Design the planet gear for the output stage of a small gearhead. Three of them run between a sun and a fixed ring.
- Sun: 24 teeth; ring: 60 teeth; module 0.6, 20°, straight
- Pin: 5 mm ground zirconia, 12.6 mm off the gearhead's axis, standing 12 mm out of the carrier's face
- Axial room: 12.2 mm between that face and a thrust washer
- The sun's teeth start 1 mm from the carrier's face and run past the washer
- Peak load: 198 N at each of the two meshes, 397 N on the pin, in both directions
- Speed on the pin: 1,320 rpm, greased for life
- Quantity: 2,400 a year

The centre distance fixes the tooth count: 2 x 12.6 / 0.6 − 24 = 18. At 20° that is just enough to avoid undercut.

Width is the free size that carries load, so the gear fills the room at 12 mm and keeps 0.2 mm of end play. About 10.5 mm of full tooth meets the sun. Bending is then 198 / (10.5 x 0.6) x 3, or about 95 MPa.

Each tooth is loaded on both flanks and the bore runs straight on the pin, so both need a hard skin. The gear is turned and hobbed in 16MnCr5, then case-hardened 0.15 mm deep, which leaves a tough core in a tooth 0.9 mm thick. The bore is ground afterwards to 5.03 mm, for 0.03 mm of grease room. Pressure on the pin is 397 / (5 x 11.4) = 7 MPa. Between bore and tooth roots stands 2.1 mm of rim. Both ends are chamfered 0.3 mm.

The part in CadQuery (millimetres):

```python
"""Second planet."""

import math
import cadquery as cq

SLIP = 0.03  # the planet on its pin, on the diameter
BREAK = 0.3
MODULE = 0.6
PRESSURE_ANGLE = 20
BACKLASH = 0.03
SECOND_PLANET_TEETH = 18
SECOND_WIDTH = 12
SECOND_PIN = (5, 20)


def polar(radius, angle):
    return radius * math.cos(math.radians(angle)), radius * math.sin(math.radians(angle))


def tooth_flank(count, module, thinned, low, high):
    """(radius, degrees from the tooth's middle) at the foot, middle and top of an involute flank."""
    pitch_r = module * count / 2
    base_r = pitch_r * math.cos(math.radians(PRESSURE_ANGLE))

    def involute(r):
        roll = math.acos(base_r / r)
        return math.tan(roll) - roll

    half = (math.pi * module / 2 - thinned) / (2 * pitch_r) + involute(pitch_r)
    foot = max(low, base_r)
    return [(r, math.degrees(half - involute(r))) for r in (foot, (foot + high) / 2, high)]


def teeth(count, module, thinned, root_d, tip_d, root_round=0.25):
    """A toothed outline, one tooth on +x."""
    low, step = root_d / 2 + root_round * module, 360 / count
    flank = tooth_flank(count, module, thinned, low, tip_d / 2)
    (foot_r, foot), (mid_r, mid), (tip_r, tip) = flank
    outline = cq.Workplane("XY").moveTo(*polar(low, -foot))
    for middle in (k * step for k in range(count)):
        outline = (
            outline.lineTo(*polar(foot_r, middle - foot))
            .threePointArc(polar(mid_r, middle - mid), polar(tip_r, middle - tip))
            .threePointArc(polar(tip_r, middle), polar(tip_r, middle + tip))
            .threePointArc(polar(mid_r, middle + mid), polar(foot_r, middle + foot))
            .lineTo(*polar(low, middle + foot))
            .threePointArc(polar(root_d / 2, middle + step / 2), polar(low, middle + step - foot))
        )
    return outline.close()


def tip_diameter(count):
    return MODULE * (count + 2)


def spur(count):
    return teeth(count, MODULE, BACKLASH, MODULE * (count - 2.5), tip_diameter(count))


count = SECOND_PLANET_TEETH
width = SECOND_WIDTH
bore = SECOND_PIN[0] + SLIP

blank = (
    cq.Workplane("XY")
    .circle(tip_diameter(count) / 2)
    .circle(bore / 2)
    .extrude(width)
    .edges("%CIRCLE")
    .chamfer(BREAK)
)
gear = blank.intersect(spur(count).extrude(width), clean=True)

result = gear
```
